The flat base of a treadmill has two side rails. The same piece is to join them across in two places, front and rear.

- Rails: inner faces 765 mm apart, 38.1 mm high, their centreline 25 mm above the floor. The piece is welded between them on that centreline.
- Front position: two 6.35 mm pivot lugs are welded on, 332.7 mm either side of the middle, with their pivots 85 mm above that centreline. When a heavy user runs, the more heavily loaded pivot pulls 2.2 kN upward and 2.9 kN forward.
- Rear position: a gas spring's bracket is welded to the middle and pushes with 600 N.
- The base rolls on wheels, so nothing may touch the floor.
- Indoors, with sweat and dust.
- 20,000 a year.

The front position decides the section. The lug's forward pull acts 85 mm above the axis, so it twists the tube with 2.9 x 85 = 247 Nm as well as bending it over the 50 mm to the rail. A closed square tube handles both.

I take 38.1 x 38.1 x 2.4 mm in S235. Twist gives about 40 MPa of shear and bending about 70 MPa, so the tube works well below yield. The rear load, 600 N at mid-span, makes 115 Nm and about 30 MPa.

At 38.1 mm the tube is as high as the rails and stays 6 mm off the floor. It is sawn square to 765 mm and has no holes, since everything is welded on. One part therefore serves both places. Powder coat goes on after welding.

The part in CadQuery (millimetres):

```python
"""Base cross."""

import cadquery as cq

BASE_BOX = dict(type="box", w=38.1, h=57.15, wall=3, r=4)
CROSS_BOX = dict(type="box", w=38.1, h=38.1, wall=2.4, r=4)
POST_X = 411


def length(stock, plane, start, end):
    """A length of stock along the plane's normal."""
    w, h, wall, r = stock["w"], stock["h"], stock["wall"], stock["r"]
    section = (
        cq.Sketch()
        .rect(w, h)
        .vertices()
        .fillet(r)
    )
    bore = (
        cq.Sketch()
        .rect(w - 2 * wall, h - 2 * wall)
        .vertices()
        .fillet(max(r - wall, 0.5))
    )
    base = cq.Workplane(plane).workplane(offset=start)
    outside = base.placeSketch(section).extrude(end - start)
    inside = base.placeSketch(bore).extrude(end - start)
    return outside.cut(inside)


stock = CROSS_BOX

tube = length(stock, "YZ", -POST_X + BASE_BOX["h"] / 2, POST_X - BASE_BOX["h"] / 2)

result = tube
```
